A micro servo moves a drone's camera through this small gear, 100,000 a year. The servo's 3 mm output shaft has a flat 1.1 mm from its axis, which starts 0.3 mm from the servo's boss and runs 2.6 mm. The gear meshes with an acetal wheel of 33 teeth, module 0.5 and 20°, on an axis 14.25 mm away, whose teeth lie between 1.1 and 2.5 mm from the boss. With the camera level, the flat faces at right angles to the line of centres; from there the mesh wanders 27.5° toward the flat and 96° the other way. Stall torque is 16 mN·m, and a housing wall 3.6 mm from the boss limits the length. No grease.

The wheel's pitch radius is 8.25 mm, which leaves 6 mm for this gear: 24 teeth of module 0.5. The mesh covers 124°, so 11 teeth spaced 15° are enough, with a margin at both ends. The remainder is a plain disc at root diameter.

At stall each tooth takes 16 / 6 = 2.7 N, roughly 11 MPa at its root over the 1.4 mm width. PA6 bears that, and nylon on acetal runs dry better than either on itself.

The 5.2 mm hub extends 0.8 mm toward the servo, so the bore grips the shaft over about 2.3 mm, more than the tooth width. It is moulded 0.06 mm under the shaft and pressed on, and needs a 0.3 mm chamfer to start it. The chamfer runs all round the bore's mouth at the servo end and opens its round part to 3.54 mm; on the flat's edge alone, it would leave the round edge sharp and 0.03 mm inside the shaft's surface, where it can catch. The flat carries the torque. No screw is needed, as the housing wall stands 0.5 mm beyond the hub and keeps the gear on. A pin gate sits on the hub's end.

The part in FreeCAD (millimetres):

```python
"""Servo pinion, about the shaft's axis.

z = 0 is the teeth's face toward the servo, 1.1 mm from its boss; +z leads away from the servo.
With the camera level, -x points to the 33-tooth wheel.
"""

import math
import FreeCAD as App
import Part
from FreeCAD import Vector

MODULE = 0.5
PINION_TEETH = 24
TEETH_CUT = 11
GEAR_W = 1.4
PINION_HUB = 2
SERVO_SHAFT = 3
HUB_START = -0.8
Z = Vector(0, 0, 1)


def polar(r, angle):
    return Vector(r * math.cos(math.radians(angle)), r * math.sin(math.radians(angle)), 0)


def gear(teeth, first, count, width, backlash=0.1):
    """Involute teeth of 20 degrees on a disc; the first is centred at that angle."""
    pitch_r, pressure = MODULE * teeth / 2, math.radians(20)
    base_r, root_r, tip_r = pitch_r * math.cos(pressure), pitch_r - 1.25 * MODULE, pitch_r + MODULE
    involute = lambda r: math.tan(a := math.acos(min(1, base_r / r))) - a
    half = lambda r: math.degrees((math.pi * MODULE - backlash) / (4 * pitch_r) + involute(pitch_r) - involute(r))
    radii = (max(base_r, root_r + 0.1), pitch_r, tip_r)
    flanks = [[polar(r, side * half(r)) for r in radii] for side in (-1, 1)]
    feet = [polar(root_r - 0.2, side * (half(radii[0]) + 0.6)) for side in (-1, 1)]
    outline = Part.Wire([
        Part.Arc(*flanks[0]).toShape(),
        Part.LineSegment(flanks[0][2], flanks[1][2]).toShape(),
        Part.Arc(*flanks[1][::-1]).toShape(),
        Part.LineSegment(flanks[1][0], feet[1]).toShape(),
        Part.LineSegment(feet[1], feet[0]).toShape(),
        Part.LineSegment(feet[0], flanks[0][0]).toShape(),
    ])
    tooth = Part.Face(outline).extrude(Z * width)
    disc = Part.makeCylinder(root_r, width)
    wheel = disc.multiFuse([tooth.rotated(Vector(), Z, 360 * k / teeth) for k in range(count)])
    return wheel.removeSplitter().rotated(Vector(), Z, first)


def keyed_bore(d, flat, start, end):
    """A round bore with a flat on its +y side."""
    r = d / 2
    x = math.sqrt(r ** 2 - flat ** 2)
    right, left = Vector(x, flat, start), Vector(-x, flat, start)
    outline = Part.Wire([
        Part.LineSegment(right, left).toShape(),
        Part.Arc(left, Vector(0, -r, start), right).toShape(),
    ])
    return Part.Face(outline).extrude(Z * (end - start))


step = 360 / PINION_TEETH
pinion = gear(PINION_TEETH, 180 - 2.5 * step, TEETH_CUT, GEAR_W)
hub = Part.makeCylinder((SERVO_SHAFT + 2.2) / 2, PINION_HUB - HUB_START, Vector(0, 0, HUB_START))
pinion = pinion.fuse(hub).removeSplitter()
pinion = pinion.cut(keyed_bore(SERVO_SHAFT - 0.06, 1.08, -PINION_HUB, PINION_HUB))

# all round the bore's mouth: its arc and its flat, not the hub's closed rim
mouth = [e for e in pinion.Edges if e.BoundBox.ZMax < HUB_START + 0.01 and len(e.Vertexes) == 2]
pinion = pinion.makeChamfer(0.3, mouth)

result = pinion
Part.show(result)
```
